This shaft runs through a servo motor of a palletizing robot and carries everything that turns in it. Positions are in mm from the motor's flange face, positive to the rear.

- Gear: bore 28, hub at least 53 long with its back at −10, keyed 8 × 7 × 40, pulled on by an M8 screw from the front; on axis 1 it is a helical pinion of 70 pitch diameter, the middle of its teeth at −51
- Lip seal for 35, from −6 to 1
- Ball bearings: 35 × 72 × 17 from 8 to 25, and 25 × 52 × 15 from 173 to 188
- Bought rotor: bore 42, from 42 to 156, pressed on
- Brake hub: bore 20, from 193 to 216, keyed 6 × 6 × 20
- Resolver rotor: bore 12, from 233 to 250, clamped by an M5 screw and washer
- Torque 26 N m continuous, 65 N m briefly; the brake holds 32 N m; up to 4,200 rpm
- 2,400 a year

Six parts have to slide on and find their own shoulder, so the shaft is thickest near the front and steps down both ways. A 45 mm collar stands between front bearing and rotor: the bearing comes up to it from the front, the rotor from the rear.

C45 bar is turned, keyseated, induction hardened under the lip seal and ground. Stress doesn't ask for the hardening: the 20 mm brake seat sees 16 × 32,000 / (π × 20³) = 20 MPa before the keyway's notch, and the gear seat 15 MPa of torsion at 65 N m. On axis 1 the tooth force adds about 38 MPa of bending there.

The lip seal does ask for it. At 4,200 rpm it rubs at π × 0.035 × 70 = 7.7 m/s, and plain C45 is too soft for that: the lip would wear a groove and let gear oil through toward the brake. So its track is induction hardened to 55 HRC from −8 to 2, at least 0.3 deep once it is ground, and ground without spiral marks, which would pump oil past the lip. The hard band ends 2 short of the gear's shoulder and 6 short of the front bearing.

The fits differ by job. Bearing seats are 0.01 over size, the rotor's is 42.06 for a press fit, and the gear's is 27.99 so that the gear can be changed. The front end is 52 long, shorter than the gear's bore, so the M8 screw clamps the gear and not the shaft. For the same reason the rear end stops at 249.5, half a millimetre inside the resolver's rotor.

The model, in CadQuery:

```python
"""Main motor shaft."""

import math
import cadquery as cq

DRILL_POINT = 118
PRESS = 0.03
BEARING_FIT = 0.01
COARSE = {5: 0.8, 8: 1.25}

# The motor lies along z, from its flange face at z = 0 back to its lid
ROTOR_FROM, ROTOR_TO = 42, 156
ROTOR_BORE = 42
LENGTH = 178  # of the housing
CUP_FLOOR = 192
FRONT_BEARING = (35, 72, 17)  # bore, outside, width
REAR_BEARING = (25, 52, 15)
BRAKE_BORE, BRAKE_LENGTH = 20, 40
SHAFT_END, SHOULDER, TIP, END_SCREW = 28, -10, -62, 8
KEY = (8, 7, 40)  # DIN 6885: width, height, length
BRAKE_KEY = (6, 6, 20)

FRONT_BEARING_Z = 8
CUP_SPIGOT = 5
BRAKE_HUB = 24
RESOLVER = (12, 37, 18)
RESOLVER_CLAMP, RESOLVER_NIP = (5, 12), 0.5  # a screw clamps the resolver's rotor to its shoulder: the shaft ends so much short of it
EDGE = 0.4

rear_bearing_z = LENGTH - CUP_SPIGOT
resolver_z = CUP_FLOOR + BRAKE_LENGTH
shaft_top = resolver_z + RESOLVER[2] - RESOLVER_NIP


def stepped(start, steps, edge):
    """The half section of a shaft from its steps (diameter, end), chamfered at each outer corner."""
    sizes = [0, *(d for d, _ in steps), 0]
    points = [(0, start)]
    for k, (d, end) in enumerate(steps, 1):
        r = d / 2
        points += [(r - edge, start), (r, start + edge)] if d > sizes[k - 1] else [(r, start)]
        points += [(r, end - edge), (r - edge, end)] if d > sizes[k + 1] else [(r, end)]
        start = end
    return points + [(0, start)]


def spun(points):
    """The solid about z of a half section (radius, z)."""
    return cq.Workplane("XZ").polyline(points).close().revolve(360, (0, 0, 0), (0, 1, 0))


def keyseat(d, z, width, height, length):
    """A seat for a parallel key on the +x side of a shaft of diameter d, its middle at z."""
    depth = {6: 3.5, 7: 4}[height]  # DIN 6885
    return cq.Workplane("YZ", origin=(d / 2, 0, z)).slot2D(length, width, 90).extrude(-depth)


def tapped(size, depth):
    """A tapped hole with its drilled pilot, up from z = 0."""
    pitch = COARSE[size]
    drill = size - pitch
    drilled_depth = depth + 2.5 * pitch
    point = drill / 2 / math.tan(math.radians(DRILL_POINT / 2))
    return spun([
        (0, -0.01), (size / 2, -0.01), (size / 2, depth),
        (drill / 2, depth), (drill / 2, drilled_depth), (0, drilled_depth + point),
    ])


steps = [
    (SHAFT_END - 0.01, SHOULDER),
    (FRONT_BEARING[0] + BEARING_FIT, FRONT_BEARING_Z + FRONT_BEARING[2]),
    (ROTOR_BORE + 3, ROTOR_FROM),
    (ROTOR_BORE + 2 * PRESS, ROTOR_TO + 1),
    (REAR_BEARING[0] + 6, rear_bearing_z),
    (REAR_BEARING[0] + BEARING_FIT, CUP_FLOOR + 1),
    (BRAKE_BORE + PRESS, resolver_z + 1),
    (RESOLVER[0] + BEARING_FIT, shaft_top),
]

gear_keyseat = keyseat(SHAFT_END, (SHOULDER + TIP) / 2, *KEY)
brake_keyseat = keyseat(BRAKE_BORE, CUP_FLOOR + BRAKE_HUB - BRAKE_KEY[2] / 2, *BRAKE_KEY)
end_thread = tapped(END_SCREW, 2 * END_SCREW + 4).translate((0, 0, TIP))
clamp_thread = tapped(*RESOLVER_CLAMP).rotate((0, 0, 0), (1, 0, 0), 180).translate((0, 0, shaft_top))

# The lip seal's track, z = -8 to 2, is induction hardened to 55 HRC, at least 0.3 deep once ground, and has no spiral marks
result = (
    spun(stepped(TIP, steps, EDGE))
    .cut(gear_keyseat)
    .cut(brake_keyseat)
    .cut(end_thread)
    .cut(clamp_thread)
)
```
